Spanning 632 mm between two columns, this beam carries the cross axis of a bench screwdriving machine: a 13.4 kg head, and a 30 N driving thrust that acts 185 mm in front of the rails and 330 mm below the beam's middle, where less than 0.05 mm of movement is wanted. On its front go two 15 mm rails, 590 mm long and 84 mm apart, with M4 screws every 60 mm; between them a belt runs from an idler 270 mm left of centre to a motor 279 mm right, whose 56.4 mm square body is 56 mm long and sits behind the front face with a 38.1 mm pilot and M5 holes on a 47.14 mm square. Covers leave 140 mm of height and 70 mm behind the rails, and the columns take M6 screws 58 mm above and below the middle, in pairs 24 mm apart. The idler's tensioner takes an M6 eccentric screw 296 mm left of centre, with an M5 screw 17.5 mm above and below it; the bracket of the pulley's outer bearing takes two M5 screws 305 mm right, 8 mm above and below the middle. A home sensor on the front, 301 mm left and 38 mm below the middle, takes two M3 screws 19 mm apart, one above the other; its plug passes a 12 mm hole in the front wall, and its lead leaves through a grommet in a 16 mm hole in the rear wall.

Thrust so far in front twists the beam more than it bends it, so the section must be closed. I use a hollow 6063 extrusion, 130 x 38 mm, with an 8 mm front wall to take threads and 4 mm elsewhere. Its torsion constant is about 1.0 million mm⁴. A thrust moment of 30 × 0.185 = 5.6 N m at mid-span then moves the bit about 0.01 mm. Slit open, the same section would be dozens of times softer.

The four corners of the hollow are thickened round ports that are tapped M6, so the columns screw straight into the ends. 4 mm dowels in the front wall locate them.

After sawing, one set-up mills the rail seat, a 2.5 mm shoulder for the master rail and the holes of the belt drive, so these stay true to one another. The motor goes in through a 60 mm square window in the rear wall. That opens the box near its right end, where the estimate is least sure.

CAD program (CadQuery, mm):

```python
"""Beam core: u (x) runs to the right, v (y) up and w (z) to the front, from the middle of the beam's length and height on the rails' seat."""

import math
import cadquery as cq

LEAD_IN = 0.5
PITCH = {6: 1}  # ISO 261 coarse
SMALL_DOWEL_L = 12
SMALL_TIGHT = 3.98
GROMMET_PLUG = 16
PLUG_WAY = 12  # passes a three-way JST XH plug
SPAN, COLUMN_T = 632, 16
CORE_H, CORE_D, CORE_WALL, CORE_CORNER = 130, 38, 4, 14  # beam extrusion
GAUGE, SEAT_T, SHOULDER_H = 84, 8, 2.5  # the master rail lies against a milled shoulder
MOTOR_HOLES = 47.14
MOTOR_PILOT = 38.1
OUTBOARD_U = (-12, 35)
OUTBOARD_FOOT = 18
CAM_U = -26
SENSOR_HOLES = 19
RAIL_W, RAIL_PITCH, RAIL_L = 15, 60, 590
SENSOR_U, SENSOR_V = -301, -38
IDLER_U, MOTOR_U = -270, 279
SHOULDER_V = (GAUGE + RAIL_W) / 2
CORE_SCREW_L = 30


def both(half):
    return (-half, half)


def corners(a, b):
    return [(x, y) for x in both(a / 2) for y in both(b / 2)]


CORE_PORTS = [(v, w - CORE_D / 2) for v, w in corners(CORE_H - CORE_CORNER, CORE_D - CORE_CORNER)]


def core_section():
    """(v, w) corners of the beam, with the rails' seat and its shoulder."""
    half = CORE_H / 2
    return [(-half, -CORE_D), (half, -CORE_D), (half, SHOULDER_H), (SHOULDER_V, SHOULDER_H), (SHOULDER_V, 0), (-half, 0)]


def core_hollow():
    """(v, w) corners of the beam's hollow, between its four screw ports."""
    a, b = CORE_H / 2 - CORE_CORNER, CORE_H / 2 - CORE_WALL
    half = [(a, CORE_WALL - CORE_D), (a, CORE_CORNER - CORE_D), (b, CORE_CORNER - CORE_D), (b, -CORE_CORNER), (a, -CORE_CORNER), (a, -SEAT_T)]
    return half + [(-v, w) for v, w in half[::-1]]


def seat_holes(places, d):
    """Cylinders through the wall that carries the rails."""
    return cq.Workplane("XY").pushPoints(places).circle(d / 2).extrude(-SEAT_T)


core = (
    cq.Workplane("YZ", origin=(-SPAN / 2, 0, 0))
    .polyline(core_section()).close()
    .polyline(core_hollow()).close()
    .pushPoints(CORE_PORTS).circle((6 - PITCH[6]) / 2)
    .extrude(SPAN)
)

# rails, motor, sensor, tensioner and outboard bearing
rail_count = int((RAIL_L - 12) // RAIL_PITCH) + 1
rail_holes = cq.Workplane("XY").rarray(RAIL_PITCH, GAUGE, rail_count, 2).circle(4 / 2).extrude(-SEAT_T)
cam_u = IDLER_U + CAM_U
outboard_u = MOTOR_U + OUTBOARD_U[1] - OUTBOARD_FOOT / 2
core = (
    core.cut(rail_holes)
    .cut(seat_holes([(MOTOR_U + x, y) for x, y in corners(MOTOR_HOLES, MOTOR_HOLES)], 5))
    .cut(seat_holes([(SENSOR_U, SENSOR_V + v) for v in both(SENSOR_HOLES / 2)], 3))
    .cut(seat_holes([(cam_u, v) for v in both(17.5)], 5))
    .cut(seat_holes([(outboard_u, v) for v in both(8)], 5))
    .cut(seat_holes([(cam_u, 0)], 6))
    .cut(seat_holes([(SENSOR_U, SENSOR_V)], PLUG_WAY))
)

# the motor's pilot, with its lead-in from the rear
pilot_r = (MOTOR_PILOT + 0.1) / 2
pilot = (
    cq.Workplane("XZ", origin=(MOTOR_U, 0, 0))
    .polyline([(0, 0), (pilot_r, 0), (pilot_r, LEAD_IN - SEAT_T), (pilot_r + LEAD_IN, -SEAT_T), (0, -SEAT_T)])
    .close()
    .revolve(360, (0, 0, 0), (0, 1, 0))
)
core = core.cut(pilot)

# the motor passes through the rear wall
motor_way = cq.Workplane("XY", origin=(MOTOR_U, 0, -CORE_D)).rect(60, 60).extrude(CORE_WALL).edges("|Z").fillet(5.5)
grommet = cq.Workplane("XY", origin=(SENSOR_U, SENSOR_V, -CORE_D)).circle(GROMMET_PLUG / 2).extrude(CORE_WALL)
core = core.cut(motor_way).cut(grommet)

# threads 1.5 pitches past the screw's tip
thread_depth = math.ceil(CORE_SCREW_L - COLUMN_T + 1.5 * PITCH[6])
threads = cq.Workplane("YZ", origin=(SPAN / 2, 0, 0)).pushPoints(CORE_PORTS).circle(6 / 2).extrude(-thread_depth)
core = core.cut(threads).cut(threads.mirror("YZ"))

# reamed dowel holes that end in the drill's point
dowel_r, dowel_depth = SMALL_TIGHT / 2, SMALL_DOWEL_L / 2 + 1
drill = round(SMALL_TIGHT - 0.2, 1)
for v in both(48):
    dowel = (
        cq.Workplane("XY", origin=(SPAN / 2, v, -SEAT_T / 2))
        .polyline([
            (0, 0),
            (0, dowel_r + LEAD_IN),
            (-LEAD_IN, dowel_r),
            (-dowel_depth, dowel_r),
            (-dowel_depth, drill / 2),
            (-dowel_depth - 0.3 * drill, 0),
        ])
        .close()
        .revolve(360, (0, 0, 0), (1, 0, 0))
    )
    core = core.cut(dowel).cut(dowel.mirror("YZ"))

result = core
```
